Control units of a driverless vehicle are to be wired on the bench and fitted as one assembly, 20 a year.

- The tray rests on four rubber mounts with M6 threads, 260 × 320 mm apart.
- The bay leaves 360 × 400 mm in plan.
- It carries these units, given as footprint over the ears, then hole spacing, all for M4, with two holes to a unit, at its left front and right rear corners: vehicle controller 204 × 120, 192 × 96; safety controller 144 × 100, 132 × 76; converter 184 × 98, 172 × 74; contactor 90 × 66, 78 × 42.
- It also carries a 130 × 90 circuit board on M3 standoffs, 120 × 80 apart.
- The units weigh about 3.2 kg together.
- There is no access from below once it is fitted.

No access from below rules out loose nuts, so every unit screws into threads in the tray. That sets the thickness: 4 mm gives an M4 thread more than five turns. The sheet is S235, laser-cut, tapped and zinc-plated, and it stays flat without folds.

At 320 × 340 mm it fits the bay and just holds the units in three rows: the vehicle controller at one edge, the safety controller and circuit board side by side in the middle, the converter and contactor at the other edge.

The mounts' screws pass through four Ø6.6 holes near the corners, outside all the units, so a long key reaches them from above with everything wired. Eight holes are tapped M4, two to a unit across its diagonal, and four M3 for the standoffs. Corners have a 6 mm radius, which is kinder to hands and cables.

The model, in FreeCAD:

```python
"""Control tray."""

import FreeCAD as App
import Part
from FreeCAD import Vector

SIDES = (1, -1)


def grid(x, y, about=(0, 0)):
    return [(about[0] + i * x, about[1] + j * y) for i in SIDES for j in SIDES]


CLEAR = {3: 3.4, 4: 4.5, 5: 5.5, 6: 6.6, 8: 9, 10: 11, 12: 13.5, 16: 17.5}  # ISO 273 medium
TRAY = (320, 340)
TRAY_T = 4
TRAY_SCREWS = grid(130, 160)
DEVICES = {  # length, width, height, sockets
    "Servo drive": (160, 100, 50, 5), "Steering drive": (130, 80, 40, 4), "Converter": (160, 98, 38, 3), "Contactor": (66, 66, 75, 3),
    "Main fuse": (110, 40, 45, 2), "Isolator": (90, 70, 80, 4), "Vehicle controller": (180, 120, 55, 6), "Safety controller": (120, 100, 95, 5),
    "Radio": (100, 60, 30, 3), "Field box": (290, 60, 30, 12), "Fuse block": (190, 60, 45, 8), "Steering fuse": (70, 34, 35, 2), "Motion monitor": (80, 56, 60, 3)}
TRAYS = {
    "Drive tray": [("Servo drive", 50, 95), ("Motion monitor", -105, 117), ("Steering fuse", -105, 55), ("Field box", 0, -8), ("Steering drive", -70, -100), ("Radio", 85, -100)],
    "Power tray": [("Servo drive", -45, 100), ("Contactor", 105, 100), ("Fuse block", -50, -10), ("Contactor", 105, -10), ("Isolator", -80, -110), ("Main fuse", 75, -110)],
    "Control tray": [("Vehicle controller", 0, 100), ("Safety controller", -82, -12), ("Converter", -28, -115), ("Contactor", 110, -112)]}
EAR = 12
BOARD_AT = (78, -10)
BOARD_SCREWS = grid(60, 40)


def circles(d, points):
    return [Part.makeCylinder(d / 2, TRAY_T, Vector(x, y, 0)) for x, y in points]


def ear_holes(device):
    length, width = DEVICES[device][:2]
    return [(s * (length + EAR) / 2, s * (width / 2 - 12)) for s in SIDES]


name = "Control tray"

part = Part.makeBox(TRAY[0], TRAY[1], TRAY_T, Vector(-TRAY[0] / 2, -TRAY[1] / 2, 0))
part = part.makeFillet(6, [e for e in part.Edges if abs(e.Length - TRAY_T) < 1e-6])

holes = circles(CLEAR[6], TRAY_SCREWS)
holes += circles(4, [(x + u, y + v) for device, x, y in TRAYS[name] for u, v in ear_holes(device)])
if name == "Control tray":
    holes += circles(3, [(BOARD_AT[0] + x, BOARD_AT[1] + y) for x, y in BOARD_SCREWS])

result = part.cut(holes)
Part.show(result)
```
